We need the part that holds the sight glass on the outside of a vacuum chamber's door.

The door's outer face is the datum. It has a 94 mm opening and, on a 143 mm circle about it, six M5 threads 9 mm deep. The glass is 120 mm across and 10 mm thick. It must sit 0.4 mm off the steel, pressed on an O-ring of 3.5 mm cord whose groove is already in the door; that gap gives the right squeeze. A PTFE cushion, 98 × 120 mm and 1 mm thick, lies on the glass.

Under vacuum the air holds the glass on. While venting, the chamber may reach 35 mbar above the room, which pushes the glass outward with 0.0035 × π/4 × 105.5² = 31 N, besides the O-ring's own force. Leave the full 94 mm in view. The part sits in room air and is wiped clean. Thirty a year.

The glass must be held at a set height, whatever the fitter's torque. So the ring stands on the door itself, and its inner seat is 11.4 mm up: 0.4 mm gap, 10 mm glass and 1 mm cushion. Tightening the screws further loads steel on steel, not the glass.

It is turned from both sides out of 304 stainless plate, which needs no coating, and then drilled. At this volume a turned ring needs no special tooling.

The pocket is 121 mm across, 0.5 mm clear of the glass all round. The lip over the glass is 4.6 mm thick and ends at 94 mm, level with the door's opening, with a 1.5 mm chamfer.

The ring is 18 mm high. The screws' heads sink 5.5 mm, so 12.5 mm lies under them and an M5 × 20 reaches 7.5 mm into the 9 mm thread. The outside diameter of 160 mm leaves 3.5 mm of metal beyond the counterbores.

The model, in CadQuery:

```python
"""Window ring."""

import cadquery as cq

CLEAR = {3: 3.4, 4: 4.5, 5: 5.5, 6: 6.6, 8: 9, 10: 11}
WINDOW_D, WINDOW_RING_D, WINDOW_RING_H, WINDOW_PCD, WINDOW_SCREWS = 94, 160, 18, 143, 6
WINDOW_DISH, WINDOW_CHAMFER = (124, 2), 1.5
GLASS_D = 120
GLASS_T = 10
CUSHION_T = 1
WINDOW_SINK = (10, 5.5)
GLASS_GAP = 0.4  # the glass lies on its O-ring, clear of the steel
GLASS_SEAT = GLASS_GAP + GLASS_T + CUSHION_T

rim, seat, top, eye = WINDOW_RING_D / 2, GLASS_SEAT, WINDOW_RING_H, WINDOW_D / 2
room, dish, floor = GLASS_D / 2 + 0.5, WINDOW_DISH[0] / 2, top - WINDOW_DISH[1]

result = (
    cq.Workplane("XZ")
    .polyline([
        (room, 0),
        (rim, 0),
        (rim, top - 1),
        (rim - 1, top),
        (dish + 1, top),
        (dish, floor),
        (eye + WINDOW_CHAMFER, floor),
        (eye, floor - WINDOW_CHAMFER),
        (eye, seat),
        (room, seat),
    ])
    .close()
    .revolve(360, (0, 0), (0, 1))
    .faces(">Z")
    .workplane(origin=(0, 0, top))
    .polarArray(WINDOW_PCD / 2, 0, 360, WINDOW_SCREWS)
    .cboreHole(CLEAR[5], WINDOW_SINK[0], WINDOW_SINK[1])
)
```
